This window lets a lamp shine out of the nose of a toy drone, on the left as seen from the front, and holds that lamp's circuit board. The datum is the middle of its opening on the body's seam: x runs along the opening toward its inner end, y into the aircraft, z up. The opening in the canopy is 20.4 mm long, open at the seam, and its top slopes from z = 3.7 at the inner end to 6.7 at the outer. The outside should continue the canopy's sculpted skin.

The board, 16 x 6 x 0.8 mm, stands upright on the seam with its lit face at y = 5. Below the seam the body offers a 2.3 mm hole at x = -6.3, y = 5.8, in a boss whose top is at z = -1.1. The canopy comes down last and closes round the lens's edges. Expect knocks in crashes; 100,000 a year.

One clear moulding does both jobs, so lamp and lens cannot be misaligned. I choose PC because it is clear and takes knocks.

The lens fills the opening with 0.15 mm of gap and is trimmed to the canopy's own skin, so it sits flush. Behind it a foot 1.1 mm thick fills the space between seam and boss. A 2.1 mm peg drops into the body's hole, and the canopy then traps the window, so it needs no screw. But one round peg alone lets it turn until the lens meets an end of the opening: with the peg's 0.1 mm of play to each side in its hole, the inner end, 16.4 mm along from the peg, can swing (0.15 + 0.1) x 16.4 / 6.1 = 0.7 mm in or out of the skin. So I also glue the foot and its peg to the boss, with a glue made for PC that visible light cures in seconds through the clear foot. Meanwhile a fixture, which sits on the seam as the canopy will, holds the lens flush. The board and the canopy follow once the glue has set. A cracked window then has to be prised off its boss.

Two posts 2.8 mm high rise from the foot at the board's ends. Their slots are 0.9 mm wide for the 0.8 mm board, which slides in from above and is fixed with a drop of glue. That leaves at least 2.4 mm between the board and the lens's back for the lamps. Posts and lens rise from the foot and the peg points down, so the mould needs no slide.

The part in CadQuery (millimetres):

```python
"""Nose window left, in its place on the aircraft: the brief's datum lies at (-19, -78, 29), its x and y turned 27.7 degrees clockwise as seen from above.
It is built as the right window and mirrored across x = 0."""

import math
import cadquery as cq

DRAFT = 1
SEAM = 29                      # height of the body's seam
SEAM_GAP = 0.15
HULL = [(-83.6, 27.5, (1, 27.4), (2, 27.3), (3, 27.2), (3.7, 27), (4.3, 26.8), (4.8, 26.5), 5),
        (-83.1, 32.5, (2, 32.5), (4, 32.2), (6, 32), (8, 31.5), (9.5, 31), (10.7, 29.5), 11),
        (-80.5, 36, (3, 36), (7, 35.5), (10, 35), (13, 34.5), (16, 33.5), (17.7, 31.5), 18),
        (-76, 38.5, (4, 38.5), (9, 37.5), (14, 37), (18, 36.5), (22, 36), (24.7, 33), 25),
        (-70.5, 41, (5, 40.5), (11, 39.5), (18, 39), (23, 38.5), (28, 38), (31.6, 35), 32),
        (-66, 46, (5, 45.5), (12, 43), (20, 42), (26, 40.5), (32, 40.5), (36.6, 39), 37),
        (-60, 50.5, (5, 50), (12, 46.5), (21, 46), (27, 43.5), (33, 45), (36.5, 42), 36.9),
        (-50, 55, (5, 54.5), (12, 48), (24, 50.5), (27, 42.5), (34, 51.5), (36.5, 47), 36.9),
        (-40, 58, (5, 58), (11, 50), (24, 54), (28, 43), (34, 52), (36.5, 48), 36.9),
        (-32, 59.5, (5, 59.5), (10, 51), (25, 55), (28, 44), (34, 46), (36.5, 42), 36.9),
        (-24, 61, (5, 61), (10, 52.5), (25, 53), (27.5, 45), (29, 39), (29.7, 34), 30),
        (-15, 62.5, (5, 62.5), (10, 55), (19, 52), (22, 46), (23.7, 40), (24.3, 34), 24.6),
        (-4, 63.5, (5, 63.5), (10, 58), (17, 53), (21, 47), (23, 41), (23.7, 34), 24),
        (10, 64, (5, 64), (11, 60.5), (17, 54), (21, 47), (23, 41), (23.9, 34), 24.3),
        (22, 64, (5, 64), (12, 61), (18, 54), (22, 47), (25, 40), (26.5, 34), 27),
        (33, 63, (6, 63), (13, 60), (18, 53.5), (23, 46), (27, 39), (29.6, 33), 30.2),
        (44, 59.5, (6, 59.5), (13, 57), (18, 50.5), (23, 43.5), (27, 37), (29.6, 32), 30.2),
        (54, 54, (5, 54), (11, 52), (16, 47), (20, 41), (24, 36), (26, 31), 26.5),
        (62, 46, (3, 46), (7, 44.5), (11, 42), (14, 38), (17, 34), (18.6, 30), 19),
        (66, 36, (2, 36), (4, 35.5), (6, 34), (8, 32.5), (10, 30.5), (11.6, 28), 12),
        (67, 27.5, (1, 27.4), (2, 27.3), (3, 27.2), (3.7, 27), (4.3, 26.8), (4.8, 26.5), 5)]
WINDOW_AT, WINDOW_ANGLE, WINDOW_LENGTH, WINDOW_TOP, WINDOW_RISE = (19, -78), 27.7, 20.4, 34.2, 8.5
WINDOW_LAMP_T, WINDOW_PEG_D, WINDOW_FOOT = 5.8, 2.2, 1.1
LAMP_T = 0.8
LAMP = (16, 6)
LAMP_PEG_X = 6.3


def sin(degrees):
    return math.sin(math.radians(degrees))


def halved(rows):
    """Twice as many rows of control points for the same cubic spline."""
    out = [rows[0]]
    for a, b, c in zip(rows, rows[1:], [*rows[2:], None]):
        out += [[(p + q) / 2 for p, q in zip(a, b)], [(p + q * 6 + r) / 8 for p, q, r in zip(a, b, c)] if c else b]
    return out


def bspline(p):
    """The cubic spline with control points p and evenly spaced knots, drawn through its points at the knots."""
    points = [p[0],
              (p[1] * 3 + p[2] * 7 + p[3] * 2) / 12,
              *((a + b * 4 + c) / 6 for a, b, c in zip(p[2:-4], p[3:-3], p[4:-2])),
              (p[-2] * 3 + p[-3] * 7 + p[-4] * 2) / 12,
              p[-1]]
    tangents = [(p[1] - p[0]) * 3, (p[-1] - p[-2]) * 3]
    return cq.Edge.makeSpline(points, tangents=tangents, parameters=[float(i) for i in range(len(points))], scale=False)


def skin(table):
    """The solid under a sculpted skin. It runs on below the seam."""
    rows = [[cq.Vector(0, y, crown), *(cq.Vector(x, y, z) for x, z in between), cq.Vector(half, y, SEAM - 3)] for y, crown, *between, half in table]
    rows = [[*(cq.Vector(-p.x, p.y, p.z) for p in row[:0:-1]), *row] for row in rows]
    net = halved(halved([list(row) for row in zip(*halved([list(column) for column in zip(*rows)]))]))[::2]
    return cq.Solid.makeLoft([cq.Wire.assembleEdges([bspline(s), cq.Edge.makeLine(s[-1], s[0])]) for s in net])


def in_window_frame(body):
    return body.rotate((0, 0, 0), (0, 0, 1), WINDOW_ANGLE).translate((*WINDOW_AT, 0))


def window_notch(shrunk=0):
    half = WINDOW_LENGTH / 2 - shrunk
    top = lambda s: WINDOW_TOP - shrunk + s * sin(WINDOW_RISE)
    return (
        cq.Workplane("XZ", origin=(0, 5, 0))
        .polyline([(-half - 0.1, SEAM - 1), (half + 0.1, SEAM - 1), (half, top(half)), (-half, top(-half))])
        .close()
        .extrude(9)
        .faces(">Z").edges("|Y").fillet(1.2)
    )


def make_nose_window_right():
    # a foot with a peg, and two slotted posts that stand the light board behind the lens
    # one round peg lets the window turn, so foot and peg are glued to the body's boss with the lens held flush
    half, sole = LAMP[0] / 2, SEAM - WINDOW_FOOT
    lamp_y = WINDOW_LAMP_T - LAMP_T / 2
    posts = (
        cq.Workplane("XY", origin=(0, lamp_y, SEAM))
        .pushPoints([(-half - 0.2, 0), (half + 0.2, 0)])
        .rect(2.2, LAMP_T + 2.5)
        .extrude(2.8, taper=0.6)
    )
    slot = (
        cq.Workplane("XY", origin=(0, lamp_y, SEAM))
        .box(2 * half + 0.2, LAMP_T + 0.1, 3, centered=(True, True, False))
    )
    posts = posts.cut(slot)

    foot = (
        cq.Workplane("XY", origin=(0, (1.4 + WINDOW_LAMP_T + 1.6) / 2, SEAM))
        .workplane(invert=True)
        .rect(2 * half + 2.8, WINDOW_LAMP_T + 0.2)
        .extrude(WINDOW_FOOT, taper=DRAFT)
    )
    # a peg with a lead-in at its tip
    peg = (
        cq.Workplane("XY", origin=(LAMP_PEG_X, WINDOW_LAMP_T, sole - 3))
        .circle((WINDOW_PEG_D - 0.1) / 2)
        .extrude(3)
        .faces("<Z").edges().chamfer(0.3)
    )

    slab = (
        cq.Workplane("XY", origin=(0, (-8 + 2.6) / 2, SEAM))
        .rect(30, 10.6)
        .extrude(40 - SEAM, taper=DRAFT)
    )
    lens = in_window_frame(window_notch(SEAM_GAP).intersect(slab))
    lens = lens.intersect(cq.Workplane(obj=skin(HULL)))
    return lens.union(in_window_frame(foot.union(peg).union(posts)))


result = make_nose_window_right().mirror("YZ")
```
